A spray gun's trigger pushes a hollow stem back along the paint needle, and after some free travel the stem has to pick the needle up. We need the piece on the needle that it picks up by.

Datum: the piece's front face. The stem that strikes it is 4.95 mm outside and 3.3 mm inside, with a 0.3 mm chamfer. The needle is 2.97 mm, with a seat ground to 3.03 mm from 0 to 5 mm; the piece goes on over the tail. A return spring, 6 mm outside and 0.8 mm wire, bears on the back at 5 mm with up to 23 N. Piece and spring move inside a 6.5 mm bore.

A hard squeeze of the trigger puts up to 180 N through it into the needle. It is wetted by thinner when the needle is washed. 30,000 a year.

The needle stays one slim ground wire, and the shoulder becomes a separate ring pressed on it. Turning the shoulder from solid would mean cutting the whole needle down from 6 mm bar.

The ring is turned from 303 stainless, which stands the thinner. Its 6 mm outside supports the full width of the spring and clears the 6.5 mm bore by 0.25 mm a side. The bore is reamed to 3.00 mm: it slides over the 2.97 mm tail and grips the 3.03 mm seat with 0.03 mm of interference.

That much interference yields the ring's bore, so I count on about 150 MPa of pressure. Over 4.5 mm of length with friction of 0.1 it holds some 600 N, over three times the squeeze. The stem's end bears on about 4.7 mm² round the bore's countersink, or 38 MPa at 180 N, which 303 carries easily. The outer edges are broken by 0.2 mm.

The bore's 3.6 mm countersink is at the front, because the ring goes on over the tail front first. A sharp front edge would meet the seat's step, which stands 0.015 mm a side proud of the bore, and could shave away the grip that I count on. The ring's ends are otherwise alike, so the fitter must look for the countersink and press that end on first.

The part in OpenSCAD (millimetres):

```openscad
// Needle collar.

$fn = 96;

NEEDLE_BORE = 3;
COLLAR_LENGTH = 5;
COLLAR_DIAMETER = 6;
CHAMFER = 0.2;
CSK_DIAMETER = 3.6;

eps = 0.01;

module collar() {
    r = COLLAR_DIAMETER / 2;
    rotate_extrude()
        polygon([
            [0, 0],
            [r - CHAMFER, 0],
            [r, CHAMFER],
            [r, COLLAR_LENGTH - CHAMFER],
            [r - CHAMFER, COLLAR_LENGTH],
            [0, COLLAR_LENGTH]
        ]);
}

// 90 degree countersink, opening at z = 0
module countersink() {
    r = CSK_DIAMETER / 2;
    translate([0, 0, -eps])
        cylinder(h = r + eps, r1 = r + eps, r2 = 0);
}

difference() {
    collar();

    translate([0, 0, -eps])
        cylinder(h = COLLAR_LENGTH + 2 * eps, d = NEEDLE_BORE);

    countersink();  // the front, which goes on over the needle's tail first
}
```
